A three-stage spur gearbox, used twice in each robot, needs the driven wheel of its second stage.

- It meshes with a pinion of module 2 with 17 teeth, at a centre distance of 97 mm, and must give a ratio of 80 to 17.
- It sits on a shaft whose own teeth (module 2.5, 17 teeth) run on as short stubs, 45.06 mm over their ground crests. The seat is 21 mm long.
- Peak torque is 560 N m in either direction, at up to about 145 rpm, in oil.
- The case leaves 170 mm of diameter.
- The mesh needs 0.13 mm of backlash as cut, half from each gear, because teeth move in hardening and the shop cannot grind them.
- 3,000 a year.

Ratio and centre distance give 80 teeth of module 2, with tips at 164 mm. At peak torque the teeth carry 560 / 0.08 = 7 kN. A face 20 mm wide, in carburised 16MnCr5, takes that and fits the seat.

The teeth are hobbed before hardening, with 0.065 mm taken off as this wheel's share of the backlash. Since they are not ground afterwards, the wheel is held by the floors of its broached slots while it is hobbed, so that seat and teeth run true to each other.

For the torque I use the stubs that the shaft already has. Matching slots are broached in the wheel, 45 mm over their floors, so the shaft's crests grip by 0.06 mm once the wheel is shrunk on. Between the slots the bore is 40.2 mm. The 17 flanks, 2.4 mm high, then bear only about 32 MPa, and no key is needed.

The model, in CadQuery:

```python
"""Middle wheel."""

import math
import cadquery as cq


def polar(r, angle):
    return r * math.cos(math.radians(angle)), r * math.sin(math.radians(angle))


PINION_TEETH = 17
STAGES = ((2.5, 86), (2, 80), (1.25, 107))  # module and the wheel's teeth, from the output back to the motor
BACKLASH = {2.5: 0.15, 2: 0.13, 1.25: 0.12}  # of a mesh as hobbed, by module; half comes off each gear
MIDDLE_WHEEL = (50, 70)
SPLINE = (45, 40.2)  # the slow pinion's teeth run on as stubs that carry the middle wheel: major and minor diameter


def teeth(module, count, bottom, top):
    """An involute gear of 20 degrees, with a gap on +x."""
    pitch, angle = module * count / 2, math.radians(20)
    base, tip, root = pitch * math.cos(angle), pitch + module, pitch - 1.25 * module

    def half_gap(r):
        at = math.acos(min(1, base / r))
        return math.degrees((math.pi * module / 2 + BACKLASH[module] / 2) / (2 * pitch) - math.tan(angle) + angle + math.tan(at) - at)

    start = math.hypot(base, max(0, pitch * math.sin(angle) - module / math.sin(angle)))
    flank = [start + (tip - start) * f for f in (0, 0.4, 1)]
    floor, knee = (math.degrees(f * module / root) for f in ((0.12, 0.47) if count < 30 else (0.08, 0.345)))
    knee_r = root + (0.16 if count < 30 else 0.1) * module
    outline = cq.Workplane("XY", origin=(0, 0, bottom)).moveTo(*polar(root, floor))
    for k in range(count):
        gap, following = 360 * k / count, 360 * (k + 1) / count
        rise = [polar(knee_r, gap + knee), *(polar(r, gap + half_gap(r)) for r in flank)]
        fall = [*(polar(r, following - half_gap(r)) for r in flank[::-1]), polar(knee_r, following - knee), polar(root, following - floor)]
        outline = (
            outline.spline(rise, includeCurrent=True)
            .lineTo(*fall[0])
            .spline(fall[1:], includeCurrent=True)
            .lineTo(*polar(root, following + floor))
        )
    return outline.close().extrude(top - bottom)


bottom, top = MIDDLE_WHEEL

stub_teeth = teeth(STAGES[0][0], PINION_TEETH, bottom, top).intersect(
    cq.Workplane("XY", origin=(0, 0, bottom)).circle(SPLINE[0] / 2).extrude(top - bottom)
)

wheel = (
    teeth(*STAGES[1], bottom, top)
    .faces(">Z")
    .workplane(origin=(0, 0, top))
    .hole(SPLINE[1])
    .edges("%CIRCLE")
    .chamfer(0.5)
    .cut(stub_teeth)
)

result = wheel
```
